- Bed of a benchtop glue dispensing machine. It guides and drives a moving table, 12 kg when loaded, and carries the feet of a bridge.
- Datum: top face at mid-travel; x to the front, y to the right.
- Two rails, 15 x 400, at y ±31; M3 screws at 40 pitch.
- Motor below at x −189: pilot 38.1, M4 on a 47.14 square.
- Idler fork, 24 wide, from x 181 to 210, its foot 5 below the datum. It slides 4 to tension the belt; M4 at (205.5, ±7).
- End stops: M4 from below at (±218.5, ±31).
- Side frames below, 16 thick, at y ±221; M6 at x −226, −78, 70, 218.
- Bridge feet at (−212, ±237.5): four M8 from below, 20 apart along x; 5 mm dowels at y ±231.
- Table cover: M4 at (±236, ±41). Rear cover: M3 at x −252, y 0 and ±190.
- Home sensor's lead: 2.5 thick, passes down at (−208.5, 31). Earth stud: M4, down from the deck sheet at (173, 58); its lug is clamped to the plate's underside, which stays bare there.
- Room: 497 between the walls. 60 a year.

One plate holds the rails, the belt drive and both bridge feet, so their positions come from machining and not from fitting. It is 494 x 491 x 10 mm aluminium 6061-T6, routed, with threads and dowel holes made in a jig.

The rails lie in seats 1 mm deep, pushed against the inner edge. Their blind M3 holes end 8 mm below the top face, which leaves 2 mm. The fork's pocket is 5 mm deep, and its screw holes are slots that allow the 4 mm of tensioning.

Across the 442 mm between side frames, 118 N at the middle bends the plate about 0.07 mm if its full width shares the load. The side-frame screws are countersunk because the deck sheet lies on top.

The left dowel has a round hole. The right one has a slot, 2 mm longer along y, that takes up error in the bridge's span.

The part in build123d (millimetres):

```python
"""Frame plate."""

from build123d import *

G14, G18 = 13.16, 9.73  # ISO 228 pipe threads G1/4 and G1/8
PITCH = {3: 0.5, 4: 0.7, 5: 0.8, 6: 1, 8: 1.25, G18: 0.907, G14: 1.337}
CORE = {3: 2.5, 4: 3.3, 5: 4.2, 6: 5, 8: 6.8, G14: 11.8}
CLEAR = {3: 3.4, 4: 4.5, 5: 5.5, 6: 6.6, 8: 9}
DOWEL_FREE = 5.02
PIN_SLOT = 2
BASE_W = 500
BASE_BACK = 275
BED_T = 10
PLATE_W, PLATE_FRONT = 491, -219  # frame plate under the deck
FRAME_X = 221
FRAME_SCREWS = (-195, -47, 101, 249)
REAR_SCREWS_X = (-190, 0, 190)
DECK_EARTH = (58, -150)
AXIS_HALF = 212
RAIL_L = 400
RAIL_W = 15
RAIL_PITCH = 40
RAIL_Y = 31
SEAT_DEPTH = 1
MOTOR_PILOT = 38.1
MOTOR_HOLES = [(x, y) for x in (-23.57, 23.57) for y in (-23.57, 23.57)]
PULLEY_X = 189
END_T = 13
SENSOR_Y = 31
SENSOR_LEAD = (0, -7, 3.5)
FORK_W = 24
FORK_NOSE = -8
FORK_TAIL = 21
FORK_SUNK = 5
FORK_SCREWS = [(16.5, -7), (16.5, 7)]
FORK_SLIDE = 4
Y_MID = 23
COVER_SCREW_X = 41
COVER_SCREWS = [(x, y) for x in (-COVER_SCREW_X, COVER_SCREW_X) for y in (-236, 236)]
COLUMN_T, GANTRY_FRONT, GANTRY_D = 25, 195, 80
COLUMN_X, COLUMN_Y = (BASE_W - COLUMN_T) / 2, GANTRY_FRONT + GANTRY_D / 2
COLUMN_SCREWS = (-30, -10, 10, 30)
DOWEL_IN = 6.5
DOWEL_SEAT = 8
DOWN = (0, 0, -1)
RIGHT = (1, 0, 0)
BACK = (0, 1, 0)
SIDES = (-1, 1)
CUT = Mode.SUBTRACT


def facing(point, way):
    """A place at point whose z axis looks along way."""
    return Plane(point, x_dir=BACK if way[0] else RIGHT, z_dir=way).location


def boss(points, way, d, length, mode=Mode.ADD):
    with Locations(*[facing(p, way) for p in points]):
        Cylinder(d / 2, length, align=(Align.CENTER, Align.CENTER, Align.MIN), mode=mode)


def drilled(points, way, d, depth):
    boss(points, way, d, depth, CUT)


def tapped(points, way, size, depth):
    """Blind threads, drilled three pitches deeper."""
    drilled(points, way, size, depth)
    drilled(points, way, CORE[size], depth + 3 * PITCH[size])


def countersunk(points, size, through):
    """From above, for ISO 10642 heads."""
    with Locations(*points):
        CounterSinkHole(CLEAR[size] / 2, 1.12 * size, through, 90)


def pad(points, size, radius, low, high, mode=Mode.ADD):
    """Rectangles with round corners, between two heights."""
    with BuildSketch(Plane.XY.offset(low)) as sketch:
        with Locations(*points):
            RectangleRounded(*size, radius)
    extrude(sketch.sketch, high - low, mode=mode)


def slots(points, length, width, angle, depth, plane=Plane.XY):
    with BuildSketch(plane) as sketch:
        with Locations(*points):
            SlotOverall(length, width, rotation=angle)
    extrude(sketch.sketch, depth, mode=CUT)


def rail_holes(length):
    count = length // RAIL_PITCH
    return [RAIL_PITCH * (k - (count - 1) / 2) for k in range(count)]


def axis_bed():
    """Rail seats, motor seat, idler pocket and screw holes of a belt axis, cut into the face at z = 0."""
    pad([(0, s * (RAIL_Y + 0.5)) for s in SIDES], (RAIL_L + 10, RAIL_W + 1), 5, -SEAT_DEPTH, 0, CUT)
    tapped([(x, s * RAIL_Y, -SEAT_DEPTH) for x in rail_holes(RAIL_L) for s in SIDES], DOWN, 3, 5.5)
    drilled([(-PULLEY_X, 0, 0)], DOWN, MOTOR_PILOT + 0.1, BED_T)
    drilled([(x - PULLEY_X, y, 0) for x, y in MOTOR_HOLES], DOWN, 4, BED_T)
    pad([(PULLEY_X + (FORK_NOSE + FORK_TAIL) / 2, 0)], (FORK_TAIL - FORK_NOSE + FORK_SLIDE, FORK_W + 0.3), 3.5, -FORK_SUNK, 0, CUT)
    slots([(PULLEY_X + x, y) for x, y in FORK_SCREWS], CLEAR[4] + FORK_SLIDE, CLEAR[4], 0, -BED_T)
    drilled([(a * (AXIS_HALF + END_T / 2), b * RAIL_Y, 0) for a in SIDES for b in SIDES], DOWN, CLEAR[4], BED_T)
    drilled([(SENSOR_LEAD[2] - AXIS_HALF, SENSOR_Y, 0)], DOWN, CLEAR[4], BED_T)  # the home sensor's lead


with BuildPart() as plate:
    pad([(Y_MID - (PLATE_FRONT + BASE_BACK) / 2, 0)], (BASE_BACK - PLATE_FRONT, PLATE_W), 3, -BED_T, 0)
    axis_bed()
    drilled([(y, x, 0) for x, y in COVER_SCREWS], DOWN, 4, BED_T)
    drilled([(Y_MID - DECK_EARTH[1], DECK_EARTH[0], 0)], DOWN, CLEAR[5], BED_T)
    for s in SIDES:
        countersunk([(Y_MID - y, s * FRAME_X, 0) for y in FRAME_SCREWS], 6, BED_T)
        drilled([(Y_MID - COLUMN_Y - y, s * COLUMN_X, 0) for y in COLUMN_SCREWS], DOWN, CLEAR[8], BED_T)
    drilled([(Y_MID - COLUMN_Y, DOWEL_IN - COLUMN_X, 0)], DOWN, DOWEL_FREE, BED_T)
    slots([(Y_MID - COLUMN_Y, COLUMN_X - DOWEL_IN)], DOWEL_FREE + PIN_SLOT, DOWEL_FREE, 90, -DOWEL_SEAT)  # takes up the error in the gantry's span
    tapped([(Y_MID - BASE_BACK, x, -BED_T / 2) for x in REAR_SCREWS_X], RIGHT, 3, 6)

result = plate.part
```
